The thrust bearings of an actuator's drive screw have to be held in their housing against a push of 507 N. Datum: the bearings' rear face, on the screw's axis.

- Outer rings: 26 mm outside, 21 mm inside, with 0.3 mm edge chamfers. They stand 0.5 mm proud of the housing's face and must be clamped.
- Seals and inner rings, inside 21 mm, must not be touched.
- Housing: a 39 mm round well, with four M3 threads, 7 deep, evenly spaced on a 32 mm circle.
- A lock nut, 19.6 mm over its corners, turns with the screw from 5 mm behind the datum.
- The place is closed and greasy, and seldom opened.
- Quantity: 1,200 a year.

A flat ring does this job. It is turned from 11SMnPb30, which cuts cleanly, then drilled with four 3.4 mm holes.

The 21.5 mm bore clears the seals and still covers most of the outer ring's face. The outside is 38 mm, 0.5 mm clear of the well all round, so the screws and not the well place it. The holes leave 1.3 mm to the rim.

It is 4 mm thick, which keeps 1 mm from the turning lock nut. Since the bearings stand 0.5 mm proud, the ring presses on them and never on the housing.

The push puts 507 / 4 = 127 N on each screw. Tightened to 0.6 N m, an M3 clamps with about 0.6 / (0.2 × 0.003) = 1,000 N, so the joint stays closed.

The part in FreeCAD (millimetres):

```python
"""Retainer."""

import FreeCAD as App
import Part
from FreeCAD import Vector

CLEAR = {2.5: 2.9, 3: 3.4, 4: 4.5}
EDGE = 0.3
BEARING_WAY_D = 21.5
RETAINER_D = 38
RETAINER_T = 4
RETAINER_PCD = 32
RETAINER_HOLES = [(s * RETAINER_PCD / 8 ** 0.5, t * RETAINER_PCD / 8 ** 0.5) for t in (-1, 1) for s in (-1, 1)]
DOWN = Vector(0, 0, -1)


def rear(points, z):
    return [Vector(x, y, z) for x, y in points]


def bore(piece, places, d, depth):
    """Flat-bottomed holes, each down the z of its place."""
    return piece.cut([Part.makeCylinder(d / 2, depth, place, DOWN) for place in places])


def ring(outer, inner, length, edge):
    piece = Part.makeCylinder(outer / 2, length).cut(Part.makeCylinder(inner / 2, length))
    return piece.makeChamfer(edge, [e for e in piece.Edges if isinstance(e.Curve, Part.Circle)])


retainer = ring(RETAINER_D, BEARING_WAY_D, RETAINER_T, EDGE)
retainer = bore(retainer, rear(RETAINER_HOLES, RETAINER_T), CLEAR[3], RETAINER_T)

result = retainer
Part.show(result)
```
